Behind a mower's chassis sits a hollow tail guard. This piece closes it from below and carries it on the chassis. Datum: the ground under the rear axle; x forward, y left, z up, mm.

- Tail guard: its open edge at z 50 has corners at (-103, ±150) radius 6, (-162, ±150) radius 34, (-178, ±60) radius 200. Its screw posts end at (-152, ±52, 53) and (-118, ±112, 82).
- Chassis: flat underside at z 70, with pilot holes at (-84, ±102) and (-60, ±102).
- All screws are 3.9 x 13, driven from below.
- The battery door, x -94 to -18 and y ±68, must come off downward.
- Wheels turn beyond y ±173.
- Ground clearance at least 30.
- Backing into a wall: 142 N.
- Rain, hose, mud. 20,000 a year.

The screws settle the shape. The chassis's holes lie ahead of the guard, so the base is a tray with two arms that run forward on either side of the battery door. The arms start at y 86 and leave the door free.

The tray is 12 mm deep, its underside 38 mm above the ground. Its walls are 2.8 mm thick and lean by 8 degrees. Eight hollow columns rise from its floor to the levels of their joints. The short screws sit deep inside them, out of the mud.

Four columns carry the 142 N to the chassis. Each takes 36 N over 29 mm, about 5 MPa at its foot, which ASA bears easily. The arms lie open to rain, so the floor has four 6 mm drains. Columns and tray open up and down in one injection mould.

CAD program (CadQuery, mm):

```python
"""Tail base."""

import math
import cadquery as cq

DRAFT = 1
SIDES = (1, -1)  # left, right
CLEAR4 = 4.5
TUB_TAIL = -100
FLOOR_Z = 70
TAIL_X, TAIL_Y = TUB_TAIL - 3, 150
TAIL = [(TAIL_X, TAIL_Y, 6), (-162, TAIL_Y, 34), (-178, 60, 200)]
TAIL_FOOT_Z = 38
TAIL_SEAM_Z = 50
TAIL_WALL = 2.8
TAIL_POSTS = [(-84, 102), (-60, 102)]
TAIL_SCREWS = [(-152, 52, 53), (-118, 112, 82)]  # x, y, level of the joint


def both(points):
    return [(p[0], side * p[1], *p[2:]) for p in points for side in SIDES]


def slope(degrees):
    return math.tan(math.radians(degrees))


def outline(half):
    """A closed outline from the corners (x, y, radius) of its left half."""
    corners = [*half, *((x, -y, r) for x, y, r in half[::-1])]
    points = [(x, y) for x, y, _ in corners]
    sketch = cq.Sketch().polygon([*points, points[0]])
    for x, y, r in corners:
        sketch = sketch.reset().vertices(cq.selectors.NearestToPointSelector((x, y, 0))).fillet(r)
    return sketch.reset()


def cone(x, y, d, z0, z1, draft=DRAFT):
    """A round post from z0 to z1, d across at z1 and thicker toward z0 by the draft."""
    h = z1 - z0
    return cq.Workplane(obj=cq.Solid.makeCone(d / 2 + h * slope(draft), d / 2, h, cq.Vector(x, y, z0)))


half = [(TAIL_X, 86, 4), (-46, 86, 8), (-46, TAIL_Y, 16), *TAIL[1:]]
floor, columns = TAIL_FOOT_Z + TAIL_WALL, both(TAIL_SCREWS + [(*at, FLOOR_Z) for at in TAIL_POSTS])

base = (
    cq.Workplane("XY", origin=(0, 0, TAIL_SEAM_Z))
    .placeSketch(outline(half))
    .extrude(TAIL_FOOT_Z - TAIL_SEAM_Z, taper=8)
)
base = (
    base.faces(">Z")
    .wires()
    .toPending()
    .offset2D(-TAIL_WALL)
    .cutBlind(floor - TAIL_SEAM_Z, taper=8)
)
base = base.edges().filter(lambda e: abs(e.Center().z - floor) < 0.01).fillet(TAIL_WALL / 2)

for x, y, z in columns:  # hollow columns for the screws
    base = base.union(cone(x, y, 13.4, floor, z))
base = base.edges().filter(lambda e: e.IsClosed() and abs(e.Center().z - floor) < 0.01).fillet(1.2)

for x, y, z in columns:
    base = base.cut(cone(x, y, 8.8, TAIL_FOOT_Z, z - 2.5))
    base = base.cut(cq.Workplane("XY", origin=(x, y, TAIL_FOOT_Z)).circle(CLEAR4 / 2).extrude(z - TAIL_FOOT_Z))

drains = (
    cq.Workplane("XY", origin=(0, 0, TAIL_FOOT_Z))
    .pushPoints(both([(-72, 132), (-135, 20)]))
    .circle(6 / 2)
    .extrude(TAIL_WALL)
)
result = base.cut(drains)
```
